This plate carries a centrifuge's lid lock in front of the steel guard ring. Origin: catch pivot, on the plate's front face; x right, z up, millimetres.

- Two M5 posts pass through into the ring at (0, 0) and (0, −20).
- The lid's 2 mm striker comes down at x 0 between two M3 standoffs of 4.2 mm: (−3.2, 43), (3.2, 37).
- Solenoid, M4, rated 6 N at 12 mm stroke: (35, −28.4), (35, −56.4).
- Switch plates, M3: (−24.75, 25.25), (−24.75, 34.75), (13.95, 25.2), (23.45, 25.2).
- The catch's spring, up to 4 N along x, needs a fixed seat at x 38, z 35, 16.8 in front, held by an M3 screw.
- Spills can drip from a slot above, x ±3, up to 33 in front. A live circuit board starts 19 in front, lower down, and must stay dry.
- One per machine, 2,000 a year.

All the lock's parts have to keep their places relative to the pivot, so one laser-cut plate of 2 mm DC01 holds every hole. The forces are small, and DC01 bends easily. It is zinc-plated against the drips.

Two bends do the rest. A tab at x 38, 26 mm wide and reaching 24 mm forward, is the spring's seat, with a 3.4 mm hole on the spring's axis.

Lower down, a 33 mm wide gutter reaches about 41 mm forward, past the far end of the slot. It rises 10° toward its tip, so water runs back to the plate, behind the edge of the circuit board.

The posts clamp the plate to the ring through 5.3 mm holes, so it needs no screws of its own. The standoffs are pressed into 4.2 mm holes and leave the striker 0.1 mm on each side. The switch plates' M3 threads are cut in the sheet.

CAD program (build123d, mm):

```python
"""Lock frame. Its front face lies on z = 0, the catch's pivot at the origin. Here y points up (the brief's z) and z points forward."""

from math import cos, radians, sin, tan
from build123d import *

SHEET = 2
SETBACK = 2 * SHEET  # bends have an inner radius of one thickness
CLINCH_M3_D = 4.2
SOLENOID_HOLES, SOLENOID_AXIS, PLUNGER_EYE, PLUNGER_GAP = (-14, 14), 16.8, 38.8, 3.6
HOOK_Z = 35
STOP_Z = -20
LINK_X = 35
SENSE_X = 25
SOLENOID_Z = -PLUNGER_EYE - PLUNGER_GAP
FRAME_TOP, GUTTER_X, GUTTER_Z, GUTTER_L, GUTTER_SLOPE = 48, (-20, 13), -46, 44, 10  # the gutter leads drips from the striker's slot back, clear of the main board
GUIDES = [(s * (SHEET / 2 + 0.1 + CLINCH_M3_D / 2), z) for s, z in ((-1, 43), (1, 37))]
SPRING_Z = HOOK_Z
SPRING_X = (11, 38)
SWITCH_HOLES = (-4.75, 4.75)
SWITCH_SLOT_Y = -15
SWITCH_SEATS = [Pos(-9.75, 30) * Rot(0, 0, -90), Pos(SENSE_X - 6.3, 10.18) * Rot(0, 0, 180)]  # in series: lid down, catch home
SWITCH_SCREWS, SETTING_SCREWS = ([tuple((seat * Pos(x, y)).position)[:2] for seat in SWITCH_SEATS for x in SWITCH_HOLES] for y in (0, SWITCH_SLOT_Y))


def rounded(*corners):
    """Adds to the open sketch a polygon from corners (x, y), or (x, y, fillet)."""
    face = Face(Wire.make_polygon([c[:2] for c in corners]))
    for x, y, r in (c for c in corners if len(c) > 2):
        face = face.fillet_2d(r, [face.vertices().sort_by_distance((x, y))[0]])
    add(face if face.normal_at().Z > 0 else -face)


def flange(corner, inward, up, width, height, between=90, foot=SETBACK + 4, t=SHEET):
    """A bent leg and the foot that it rises from. corner: where their outer faces meet; between: their angle."""
    way, half = Vector(cos(radians(between)), sin(radians(between))), tan(radians(between / 2))
    with BuildPart() as leg:
        with BuildSketch(Plane(corner, x_dir=inward, z_dir=Vector(inward).cross(Vector(up)))):
            tip = way * height
            rounded((foot, 0), (0, 0, 2 * t), (tip.X, tip.Y), (tip.X + t * way.Y, tip.Y - t * way.X), (t / half, t, t), (foot, t))
        extrude(amount=width / 2, both=True)
    return leg.part


with BuildPart() as frame:
    (left, right), bend, low = GUTTER_X, SPRING_X[1] - SHEET - 1, SOLENOID_Z + SOLENOID_HOLES[0] - 8
    with BuildSketch():
        rounded((bend, FRAME_TOP), (-33, FRAME_TOP, 3), (-33, 19, 3), (left, 6, 3), (left, GUTTER_Z + 8), (right, GUTTER_Z + 8), (right + 4, GUTTER_Z + 8, 1),
                (right + 4, low, 3), (LINK_X + 15, low, 3), (LINK_X + 15, -15, 3), (bend, 0, 3))
    extrude(amount=-SHEET)
    add(flange((SPRING_X[1] + SHEET, SPRING_Z, -SHEET), (-1, 0, 0), (0, 0, 1), 2 * (FRAME_TOP - SPRING_Z), 26))
    add(flange(((left + right) / 2, GUTTER_Z, -SHEET), (0, 1, 0), (0, 0, 1), right - left, GUTTER_L, 90 - GUTTER_SLOPE))
    for d, places in ((5.3, [(0, 0), (0, STOP_Z)]), (4.5, [(LINK_X, SOLENOID_Z + z) for z in SOLENOID_HOLES]), (3, SETTING_SCREWS), (CLINCH_M3_D, GUIDES)):
        with Locations(*places):
            Hole(d / 2)
    with Locations((SPRING_X[1], SPRING_Z, SOLENOID_AXIS)):
        Cylinder(1.7, 4 * SHEET, rotation=(0, 90, 0), mode=Mode.SUBTRACT)

result = frame.part
```
